A scale model's frame rests on rails above a motion platform's aluminium deck. This is the left-hand one, whose foot points to the left of its upright back, seen from the overhanging end.

The deck is 1,350 mm long and 20 mm thick. Measure from the end where rail and deck are flush. The deck has 9 mm holes at 195, 675 and 1,275 mm, on a line 22 mm from the rail's back. Another rail may stand back to back with this one, so that face must be flat and clear.

Hold the frame at least 60 mm above the deck, for lashing straps. The frame runs on 350 mm past the deck's far edge; count on 100 N at that point for one rail. Rails come off when the customer needs the whole deck. Dry hall. Sixty a year.

A channel stood on one flange gives a foot to bolt down, a flat back and a top flange for the frame, all from stock. I use S235, 70 × 40 × 3 mm, sawn to 1,750 mm and drilled three times. At 70 mm high it clears the straps' 60 mm, and it reaches 400 mm past the deck.

The overhang is lightly loaded. At the deck's edge, 100 N × 350 mm on a section modulus of about 9,570 mm³ gives 4 MPa. The nearest screw is 75 mm inside the edge, so it holds down 100 × 350 / 75 = 467 N, easy for an M8.

The 9 mm holes are in the lower flange only, 22 mm from the back. A nut can be reached there from the channel's open side, and the rail lifts off once three screws are out.

The part in OpenSCAD (millimetres):

```openscad
// Left rail, lying on its back (z = 0) with its foot at +y; x = 0 is the deck's middle, and rail and deck are flush at x = 675.

$fn = 96;
eps = 0.01;

CLEAR_M8 = 9;
DECK_W = 1350;
RAIL_H = 70;
RAIL_W = 40;
RAIL_T = 3;
RAIL_L = 1750;
RAIL_SCREWS = [-600, 0, 480];
RAIL_GAUGE = 22;

way = 1;

module profile() {
    difference() {
        translate([-RAIL_H / 2, 0])
            square([RAIL_H, RAIL_W]);
        translate([-RAIL_H / 2 + RAIL_T, RAIL_T])
            square([RAIL_H - 2 * RAIL_T, RAIL_W]);
    }
}

module channel() {
    difference() {
        translate([DECK_W / 2 - RAIL_L, 0, 0])
            rotate([90, 0, 90])
                linear_extrude(height = RAIL_L)
                    profile();

        for (x = RAIL_SCREWS)
            translate([x, way * RAIL_H / 2, RAIL_GAUGE])
                rotate([way * 90, 0, 0])
                    translate([0, 0, -eps])
                        cylinder(d = CLEAR_M8, h = RAIL_T + 2 * eps);
    }
}

channel();
```
